Design the plate that holds a rear castor under a swinging suspension lever. From the castor's swivel axis, its 85 × 100 mm mounting plate takes four M8 screws at 60 mm across and 80 mm lengthwise. The lever's two 4 mm cheeks stand on top, with outer faces 59 mm and 4.4 mm inboard of the axis. A polyurethane buffer with an M6 stud stands on top too, 13 mm outboard and 16 mm forward. The castor pushes up with as much as 1,153 N, its wheel up to 38 mm off the axis. Left and right levers are mirrored. The robot runs indoors, and 1,000 plates are needed a year.

The castor hangs beside the outer cheek, so bending sets the thickness. With the wheel turned outboard the lever is 38 + 4.4 = 42.4 mm, and 1,153 N gives 49 N m. Over the full 104 mm length, 6 mm S355 sees about 80 MPa at that cheek. The line of the slot and two castor holes, 30 mm inboard of the axis, is weaker: it keeps 104 − 48 − 2 × 10.5 = 35 mm. The inner cheek, 50.8 mm from the outer one between middles, holds the plate with 1,153 × 44.4 / 50.8 = 1,008 N. At 27.2 mm from it that is 27 N m and about 130 MPa, still well under the yield of 355 MPa. The same 6 mm gives the buffer's M6 stud nearly one diameter of thread.

The outline is 108 × 104 mm. It covers the castor's plate and reaches 4 mm past the inner cheek, for a weld. Laser cutting makes it in one flat step, with the buffer's hole tapped afterwards.

The castor holes are 10.5 mm, to centre M8 weld nuts on top; the screws then need a key from below only. A 28 × 48 mm slot lies between the cheeks. Every hole goes straight through, so turning the plate over makes the other hand.

CAD program (build123d, mm):

```python
"""Rocker seat."""

import functools
from build123d import *

PLATE_T = 6
CASTOR_X = 182
CASTOR_HOLES = (80, 60)
CASTOR_BOLTS = CASTOR_HOLES[::-1]  # the plates lie lengthwise
WELD_NUT_COLLAR = (10.5, 0.9)
POST = 30
MID_POST = (202, 143)
HUB_W = 44
BUSH_FLANGE = (20, 1)
ROCKER_T = 4
ROCKER_SEAT_X, ROCKER_SEAT_L = (-63, 45), 104  # from the castor's axis
LUG_T = 8
BUFFER_AT = (13, -16)
END_PLAY = 0.8  # between welded cheeks, and along their pins
ROCKER_GAP = HUB_W + 2 * BUSH_FLANGE[1] + END_PLAY
LUG_GAP = ROCKER_GAP + 2 * ROCKER_T + 2 * BUSH_FLANGE[1] + END_PLAY
PIVOT_GRIP = LUG_GAP + 2 * LUG_T
ARM_X = MID_POST[0] - POST / 2 - PIVOT_GRIP / 2
once = functools.cache


@once
def make_rocker_seat():
    """Origin on the castor's axis; +x is outboard."""
    inner, outer = ROCKER_SEAT_X
    with BuildPart() as seat:
        with BuildSketch():
            with Locations(((inner + outer) / 2, 0)):
                RectangleRounded(outer - inner, ROCKER_SEAT_L, 6)
            with GridLocations(*CASTOR_BOLTS, 2, 2):
                Circle(WELD_NUT_COLLAR[0] / 2, mode=Mode.SUBTRACT)
            with Locations((ARM_X - CASTOR_X, 0)):
                SlotOverall(48, 28, rotation=90, mode=Mode.SUBTRACT)
            with Locations(BUFFER_AT):
                Circle(6 / 2, mode=Mode.SUBTRACT)
        extrude(amount=PLATE_T)
    return seat.part


result = make_rocker_seat()
```
